This part closes the gear end of a hobby servo, 50,000 a year, and hangs it in a plate with a 41 × 20.7 mm cut-out by M3 screws at 48 to 50 by 9.5 mm. Measured up from the plate and along from the output axis, 10.15 mm off the cut-out's middle, it holds a 10 × 3 mm bearing at 8.8 mm under 250 N, and two 3.5 × 1.8 mm pin inserts at 8.5 mm, 11.2 and 20.65 mm along; it also stops a 2 mm pin, which circles at 6.1 mm radius and 4.9 to 8.1 mm height, at ±95° from the side away from the inserts, under 235 N. Inside it must clear the gears, chiefly a 17.4 mm wheel on the output axis up to 4.9 mm, whose 5.9 mm splined shaft leaves through the top, and a 15.3 mm wheel on the nearer pin from 5.3 to 8.3 mm; that pin, 2 mm thick, ends at 10.6 mm. A 10.2 × 16.2 mm label sticks on top. Four 2 mm tapping screws, 35.8 × 15.5 mm apart, rise to 5.1 mm and pull it onto a gear carrier with its rim at −3.5 mm, which it must locate by two hexagonal holes, 1.6 mm across flats, 6.35 mm along and 15 mm apart, while the metal case below starts at −6.8 mm.

One piece has to hold bearing, pins, stops and tabs in line, and at this volume a mould pays. Glass-filled nylon PA6-GF30 takes the bearing load and lets the screws form their own threads in 1.7 mm pilots.

The mould parts under the tabs, and the walls, about 1 mm thick, draft away from there. The tabs are 2.6 mm thick with a rib on each; their 5.2 × 4.2 mm holes cover the range of screw patterns.

The bearing seat is 0.02 mm under size for a press fit. Ribs tie its housing to the 5.8 mm insert bosses. The stop blocks are cored behind a 1.6 mm front wall but solid in line with the pin, with a 2.1 mm strut behind.

Columns round the screws land on the carrier's rim. The skirt ends 0.1 mm short of the metal case, so the carrier is truly clamped. Two 1.6 mm dowels locate it.

CAD program (build123d, mm):

```python
"""Top case.

Z counts from the servo's bottom, so the plate lies at z = 26.8. X counts from the cut-out's middle:
the output axis lies at x = 10.15, and the inserts from there toward -X.
The deck is the gear carrier, and the middle case is the metal case.
"""

import math
from functools import cache
from typing import NamedTuple
from build123d import *

CASE_L, CASE_W, CASE_H = 40.5, 20.2, 38.0
CASE_R = 0.6  # upright corners
EDGE_R, FINE_EDGE_R = 0.3, 0.15  # edges round the shoulder, and round tabs, platform and pad
SEAM_Z = 20.0  # seam between middle case and top case
SEAM_GAP = 0.1  # the skirt stands clear of the middle case, so that the screws clamp the deck
SHOULDER_Z = 35.8
WALL = 1.1  # moulded walls
RIB_T = 0.9
ROOT_R = 0.3  # inside corners of mouldings
DRAFT = 0.6  # degrees, long walls
LEAD_IN = 0.3  # chamfer at seats and spigots
FINE_LEAD_IN = 0.15  # the same on pins, pinions and inserts
FIT, MOULDED_FIT = 0.05, 0.1  # play between machined faces, and where one is moulded
TAB_SPAN, TAB_W, TAB_T, TAB_R = 56.5, 20.0, 2.6, 2.2
TAB_Z = 26.8
TAB_HOLE_PITCH = (49.2, 9.5)
TAB_HOLE_L, TAB_HOLE_W, TAB_SLOT_W = 5.2, 4.2, 2.4
TAB_RIB_H, TAB_RIB_END = 1.6, 27.1
PLATFORM_D, NECK_W, NECK_BLEND_R = 19.9, 17.4, 1.5
PAD_X0, PAD_X1, PAD_Z = -14.7, -1.5, 38.4
NUB_D, BULGE_D = 4.8, 12.5
BOSS_D, BOSS_Z = 13.2, 39.4
CROWN_D, CROWN_Z = 11.2, 39.6
LABEL_L, LABEL_W, LABEL_R, LABEL_T, LABEL_X = 10.2, 16.2, 1.2, 0.1, -8.1
LABEL_GAP = 0.15
SCREW_X, SCREW_Y = 17.9, 7.75
CASE_SCREW_PILOT = 1.7
COLUMN_R = 2.0  # plastic round each screw


class Teeth(NamedTuple):
    module: float
    count: int
    shift: float = 0.0
    backlash: float = 0.0
    pressure_angle: float = 20
    topping: float = 0.0  # turned off the tip diameter

    @property
    def tip_d(self):
        return self.module * (self.count + 2 + 2 * self.shift) - self.topping

    @property
    def root_d(self):
        return self.module * (self.count - 2.5 + 2 * self.shift)


SLOW_BACKLASH = 0.05
SLOW_PRESSURE_ANGLE = 25  # thick roots for the two meshes that bear the stall
THIRD_WHEEL = Teeth(0.3, 49, 0.06, SLOW_BACKLASH, SLOW_PRESSURE_ANGLE, 0.04)
OUTPUT_X = (CASE_L - CASE_W) / 2
MIDDLE_X = OUTPUT_X - 11.2
FAR_X = MIDDLE_X - 9.45
FIRST_WHEEL_Z = 23.6
THIRD_WHEEL_Z, THIRD_WHEEL_T = 32.1, 3.0
STUB_PROUD = 0.1  # each pinion's end stands out of the wheel that it is pressed into, and takes the thrust
PIN_D = 2.0
MIDDLE_PIN_L = 15.8
INSERT_D, INSERT_L, INSERT_PRESS, INSERT_PROUD = 3.5, 1.8, 0.08, 0.2
INSERT_BOSS_D = 5.8
LOWER_INSERT_Z = FIRST_WHEEL_Z - STUB_PROUD - MOULDED_FIT - INSERT_L
UPPER_INSERT_Z = THIRD_WHEEL_Z + THIRD_WHEEL_T + STUB_PROUD + MOULDED_FIT
MIDDLE_PIN_Z = LOWER_INSERT_Z
BEARING_D = 10
BEARING_W = 3
UPPER_BEARING_Z = 35.6
PLASTIC_PRESS = 0.02
RELIEF_D = 8.0
STOP_PIN_D = 2
STOP_PIN_R = 6.1
ROOM_L, ROOM_W, ROOM_R = 38.4, 18.1, 0.4
CEILING_Z, DOME_Z = SHOULDER_Z - WALL, 37.0
HOUSING_D, HOUSING_Z = 12.2, 35.5  # round the upper bearing
CAP_RELIEF_H, CAP_HOLE = 0.2, 6.2
STOP_ANGLE, STOP_L, STOP_GAP, STOP_Z = 95, 3.4, 9.4, 32.1  # the stop pin seats in them at that angle
STOP_SEAT_DEPTH, STOP_WALL, STOP_STRUT_ANGLE = 0.35, 1.6, 52
DOWEL_X, DOWEL_Y, DOWEL_D, DOWEL_END_Z = 3.8, 7.5, 1.6, 21.2  # two dowels beside the last mesh locate the deck
DECK_RIM_Z = 23.3
WHEEL_GAP = 0.25
ON_BASE = (Align.CENTER, Align.CENTER, Align.MIN)
SCREW_PLACES = [(i * SCREW_X, j * SCREW_Y) for i in (-1, 1) for j in (-1, 1)]
DOWEL_PLACES = [(DOWEL_X, j * DOWEL_Y) for j in (-1, 1)]


def level(z):
    return Plane.XY.offset(z)


def polar(radius, angle):
    return radius * math.cos(angle), radius * math.sin(angle)


def corner_blocks(z, radius):
    """A block in each corner of the case, rounded about its screw."""
    size = 4 * radius + 2
    reach = size / 2 - radius
    with BuildSketch(level(z)) as blocks:
        with GridLocations(2 * (SCREW_X + reach), 2 * (SCREW_Y + reach), 2, 2):
            RectangleRounded(size, size, radius)
    return blocks.sketch


def turned(*corners):
    """The half section of a round piece, from (radius, z) corners."""
    with BuildSketch(Plane.XZ) as section:
        Polygon(*corners, align=None)
    return section.sketch


def seat(d, mouth, floor, lead_in):
    """The half section of a round seat with a chamfered mouth."""
    way = math.copysign(1, floor - mouth)
    return turned((0, mouth), (d / 2 + lead_in, mouth), (d / 2, mouth + way * lead_in), (d / 2, floor), (0, floor))


def at_x(x):
    return Axis((x, 0, 0), (0, 0, 1))


@cache
def top_case_outside():
    with BuildPart() as case:
        with BuildSketch(level(TAB_Z)) as parting:
            RectangleRounded(CASE_L, CASE_W, CASE_R)
        extrude(amount=SHOULDER_Z - TAB_Z, taper=DRAFT)
        fillet(case.edges().group_by(Axis.Z)[-1], EDGE_R)
        extrude(parting.sketch, SEAM_Z + SEAM_GAP - TAB_Z, taper=DRAFT)

        # Tabs with open oval holes, and a sloping rib on each
        with BuildPart() as tabs:
            with BuildSketch(level(TAB_Z)):
                RectangleRounded(TAB_SPAN, TAB_W, TAB_R)
            extrude(amount=TAB_T)
            fillet(tabs.edges().group_by(Axis.Z)[-1], FINE_EDGE_R)
            with BuildSketch(level(TAB_Z)):
                with GridLocations(*TAB_HOLE_PITCH, 2, 2):
                    SlotOverall(TAB_HOLE_L, TAB_HOLE_W)
                with GridLocations(TAB_SPAN, TAB_HOLE_PITCH[1], 2, 2):
                    Rectangle(TAB_SPAN - TAB_HOLE_PITCH[0], TAB_SLOT_W)
            extrude(amount=TAB_T, mode=Mode.SUBTRACT)
        with BuildPart() as ribs:
            slope = TAB_RIB_H / (TAB_RIB_END - CASE_L / 2)
            with BuildSketch(Plane.XZ):
                with Locations((0, TAB_Z + TAB_T - EDGE_R)):
                    Trapezoid(2 * (TAB_RIB_END + EDGE_R / slope), 2 * TAB_RIB_H, math.degrees(math.atan(slope)), align=(Align.CENTER, Align.MIN))
            extrude(amount=RIB_T / 2, both=True)
            fillet([e for e in ribs.edges() if abs(e.center().X) > FIT and abs(e.center().Y) > FIT], FINE_EDGE_R)
            split(bisect_by=level(TAB_Z + TAB_T - EDGE_R / 2))

        # Round platform, blended into its neck, and the bulge over the far pin
        foot = SHOULDER_Z - 2 * EDGE_R
        with BuildPart() as platform:
            with BuildSketch(level(foot)) as outline:
                with Locations((OUTPUT_X, 0)):
                    Circle(PLATFORM_D / 2)
                with Locations((MIDDLE_X - NUB_D, 0)):
                    Rectangle(OUTPUT_X - MIDDLE_X + NUB_D, NECK_W, align=(Align.MIN, Align.CENTER))
                fillet([v for v in outline.vertices() if MIDDLE_X < v.X < OUTPUT_X], NECK_BLEND_R)
                with Locations((FAR_X, 0)):
                    Circle(BULGE_D / 2)
            extrude(amount=CASE_H - foot)
            fillet(platform.edges().group_by(Axis.Z)[-1], FINE_EDGE_R)

        # Label pad with its nub over the middle pin
        with BuildPart() as pad:
            with BuildSketch(level(foot)):
                with Locations((PAD_X0, 0)):
                    Rectangle(PAD_X1 - PAD_X0, NECK_W, align=(Align.MIN, Align.CENTER))
                with Locations((MIDDLE_X, 0)):
                    Circle(NUB_D / 2)
            extrude(amount=PAD_Z - foot)
            fillet(pad.edges().group_by(Axis.Z)[-1] + pad.edges().filter_by(Axis.Z).group_by(Axis.X)[0], FINE_EDGE_R)
        with BuildSketch(level(PAD_Z)):
            with Locations((LABEL_X, 0)):
                RectangleRounded(LABEL_L + 2 * LABEL_GAP, LABEL_W + 2 * LABEL_GAP, LABEL_R + LABEL_GAP)
        extrude(amount=-LABEL_T, mode=Mode.SUBTRACT)

        # Output boss
        with Locations((OUTPUT_X, 0, CASE_H)):
            Cylinder(BOSS_D / 2, BOSS_Z - CASE_H, align=ON_BASE)
        fillet(case.edges().group_by(Axis.Z)[-1], FINE_EDGE_R)
        with Locations((OUTPUT_X, 0, BOSS_Z)):
            Cylinder(CROWN_D / 2, CROWN_Z - BOSS_Z, align=ON_BASE)
    return case.part


def top_case_room():
    """The gear room inside the top case."""
    with BuildPart() as room:
        with BuildSketch(level(SEAM_Z)):
            RectangleRounded(ROOM_L, ROOM_W, ROOM_R)
        extrude(amount=CEILING_Z - SEAM_Z, taper=DRAFT)
        with BuildSketch(level(SEAM_Z + SEAM_GAP)):  # lead-in for the deck
            RectangleRounded(ROOM_L + 2 * LEAD_IN, ROOM_W + 2 * LEAD_IN, ROOM_R + 2 * LEAD_IN)
        extrude(amount=2 * LEAD_IN, taper=30)
        with BuildSketch(level(CEILING_Z)):
            with Locations((OUTPUT_X, 0)):
                Circle(PLATFORM_D / 2 - WALL - FIT)
            with Locations((PAD_X0 + WALL, 0)):
                Rectangle(OUTPUT_X - PAD_X0 - WALL, NECK_W - 2 * WALL, align=(Align.MIN, Align.CENTER))
            with Locations((FAR_X, 0)):
                Circle(BULGE_D / 2 - WALL)
        extrude(amount=DOME_Z - CEILING_Z)
        fillet(room.edges().group_by(Axis.Z)[-1], ROOT_R)
        with Locations((MIDDLE_X, 0, CEILING_Z)):  # the third wheel reaches above the ceiling
            Cylinder(THIRD_WHEEL.tip_d / 2 + WHEEL_GAP, HOUSING_Z - CEILING_Z, align=ON_BASE)

        # Screw columns, which also clamp the deck
        extrude(corner_blocks(DECK_RIM_Z, COLUMN_R), CEILING_Z - DECK_RIM_Z, taper=-DRAFT, mode=Mode.SUBTRACT)
        with BuildSketch(level(DECK_RIM_Z)):
            with Locations(*SCREW_PLACES):
                Circle(CASE_SCREW_PILOT / 2)
        extrude(amount=CEILING_Z - DECK_RIM_Z, taper=DRAFT)

        # Bearing housing and insert bosses, tied together by ribs
        with BuildSketch(level(HOUSING_Z)):
            with Locations((OUTPUT_X, 0)):
                Circle(HOUSING_D / 2)
            with Locations((FAR_X, 0)):
                Rectangle(OUTPUT_X - FAR_X, RIB_T, align=(Align.MIN, Align.CENTER))
            with Locations((FAR_X, 0), (MIDDLE_X, 0)):
                Rectangle(RIB_T, NECK_W)
        extrude(amount=DOME_Z - HOUSING_Z, mode=Mode.SUBTRACT)
        mouth = UPPER_INSERT_Z + INSERT_PROUD
        for x in (FAR_X, MIDDLE_X):
            with Locations((x, 0, mouth)):
                Cylinder(INSERT_BOSS_D / 2, DOME_Z - mouth, align=ON_BASE, mode=Mode.SUBTRACT)
            revolve(Pos(x, 0) * seat(INSERT_D - INSERT_PRESS, mouth, UPPER_INSERT_Z + INSERT_L, FINE_LEAD_IN), at_x(x))
        with Locations((MIDDLE_X, 0, mouth)):  # the middle pin ends under the nub
            Cylinder(PIN_D / 2 + MOULDED_FIT, MIDDLE_PIN_Z + MIDDLE_PIN_L + MOULDED_FIT - mouth, align=ON_BASE)

        # End stops: cored blocks on both side walls, each with a round seat for the stop pin and a strut behind it
        x, y = polar(STOP_PIN_R, math.radians(STOP_ANGLE))
        front, inner, outer = OUTPUT_X + x - STOP_PIN_D / 2 + STOP_SEAT_DEPTH, STOP_GAP / 2, CASE_W / 2 + STOP_WALL
        lean = (outer - inner) / math.tan(math.radians(STOP_STRUT_ANGLE))
        with BuildSketch(level(STOP_Z)):
            block = Polygon((front, inner), (front, outer), (front - STOP_L - lean, outer), (front - STOP_L, inner), align=None)
            core = offset(block, -STOP_WALL, mode=Mode.PRIVATE)
            with Locations((0, STOP_WALL / 2)):  # solid in line with the pin
                add(core, mode=Mode.SUBTRACT)
            with Locations((OUTPUT_X + x, y)):
                Circle(STOP_PIN_D / 2, mode=Mode.SUBTRACT)
            with Locations((OUTPUT_X, 0)):  # the upper bearing passes between them
                Circle(BEARING_D / 2 + LEAD_IN, mode=Mode.SUBTRACT)
            mirror(about=Plane.XZ)
        extrude(amount=DOME_Z - STOP_Z, mode=Mode.SUBTRACT)

        # A rib on each side wall, whose nose runs on as a dowel
        root = DECK_RIM_Z + MOULDED_FIT
        with BuildSketch(level(root)):
            with Locations((DOWEL_X, DOWEL_Y + DOWEL_D)):
                SlotCenterToCenter(2 * DOWEL_D, DOWEL_D, rotation=90)
            mirror(about=Plane.XZ)
        extrude(amount=DOME_Z - root, taper=-DRAFT, mode=Mode.SUBTRACT)
        dowel = turned((0, root), (DOWEL_D / 2, root), (DOWEL_D / 2, DOWEL_END_Z + 2 * LEAD_IN), (DOWEL_D / 2 - LEAD_IN, DOWEL_END_Z), (0, DOWEL_END_Z))
        for x, y in DOWEL_PLACES:
            revolve(Pos(x, y) * dowel, Axis((x, y, 0), (0, 0, 1)), mode=Mode.SUBTRACT)

        # Seat of the upper bearing, and the hole for the spline
        floor = UPPER_BEARING_Z + BEARING_W
        revolve(Pos(OUTPUT_X, 0) * seat(BEARING_D - PLASTIC_PRESS, HOUSING_Z, floor, LEAD_IN), at_x(OUTPUT_X))
        with Locations((OUTPUT_X, 0, floor)):
            Cylinder(RELIEF_D / 2, CAP_RELIEF_H, align=ON_BASE)
            Cylinder(CAP_HOLE / 2, CROWN_Z - floor, align=ON_BASE)
    return room.part


with BuildPart() as case:
    add(top_case_outside())
    add(top_case_room(), mode=Mode.SUBTRACT)

result = case.part
```
